- Holds the nozzle on an electrostatic powder gun; undone by hand for cleaning.
- Datum: front face of the gun barrel, distances forward along the axis.
- Gun head: male thread M33 x 1.5 from 0 to 25 mm, then 31 mm diameter to 55 mm.
- Electrode holder: 31 mm diameter, 56 to 60 mm.
- Nozzle: flange 31 mm diameter, 60 to 70 mm, then a 28 mm body that runs on to 132 mm. The nut presses the flange back against the holder.
- Air at up to 1 bar acts on a 26 mm bore and pushes the holder forward with 53 N.
- An electrode at up to 100 kV lies on the axis, so no metal is allowed here.
- Abrasive powder outside; it must wipe clean.
- 240 a year.

No metal may sit near the electrode, so the nut is acetal, which insulates, wipes clean and threads well. I turn it from black rod, then turn it round for the front taper.

It is 76 mm long and starts 1 mm ahead of the barrel, so it tightens on the nozzle and never on the barrel. The M33 x 1.5 thread runs 28 mm deep, so it ends 4 mm past the male thread. Beyond it, a 31.5 mm bore clears the 31 mm parts.

At 69 mm from the nut's rear end the bore narrows to 28.2 mm. That shoulder overlaps the nozzle's flange by 1.4 mm all round, enough for 53 N and hand tightening. The outside is 39 mm, which leaves a 3 mm wall over the thread. The last 14 mm taper to 34 mm, which leaves powder only a 3 mm ledge at the front.

The model, in CadQuery:

```python
"""Nozzle nut. z = 0 is its rear end, 1 mm ahead of the barrel's front face; z runs forward."""

import cadquery as cq

GUN_ROWS = [(0, 38, -23, 26), (20, 43, -26, 32), (55, 46, -26, 39), (105, 47, -22, 47), (150, 46.5, -19.5, 51),
            (195, 44, -18.5, 44.5), (235, 41, -18, 37), (280, 38, -17, 29.5), (315, 35.5, -16.5, 23.5), (335, 34, -16, 20)]
GUN_HEAD_L = 55
GUN_THREAD = 33
GUN_THREAD_L = 25
PLUG_DEPTH = 10
NUT_PITCH = 1.5
SPIDER_T = 15
NUT_D = 39
NUT_L = 76
NOZZLE_D = 28
NOZZLE_FLANGE = 10
NOSE_Z = GUN_ROWS[-1][0]
PLUG_FLOOR = GUN_HEAD_L - PLUG_DEPTH
SPIDER_Z = NOSE_Z + PLUG_FLOOR
NOZZLE_Z = SPIDER_Z + SPIDER_T
NUT_Z = NOSE_Z + 1
NUT_LIP = NOZZLE_Z + NOZZLE_FLANGE - NUT_Z
NUT_OUT = [(NUT_D - 1, 0), (NUT_D, 0.5), (NUT_D, NUT_L - 14), (NUT_D - 3, NUT_L - 1), (NUT_D - 5, NUT_L)]
NUT_IN = [(GUN_THREAD - NUT_PITCH, 0), (GUN_THREAD - NUT_PITCH, NUT_LIP), (NOZZLE_D + 0.2, NUT_LIP), (NOZZLE_D + 0.2, NUT_L)]
NUT_THREAD_L = GUN_THREAD_L + 3


def turn(outside, inside):
    """Revolves a profile of (diameter, z) about z; inside is a profile too."""
    points = [(d / 2, z) for d, z in outside + inside[::-1]]
    return cq.Workplane("XZ").polyline(points).close().revolve(360, (0, 0), (0, 1))


thread = cq.Workplane("XY").circle(GUN_THREAD / 2).extrude(NUT_THREAD_L)
nut = turn(NUT_OUT, NUT_IN).cut(thread)

result = nut
```
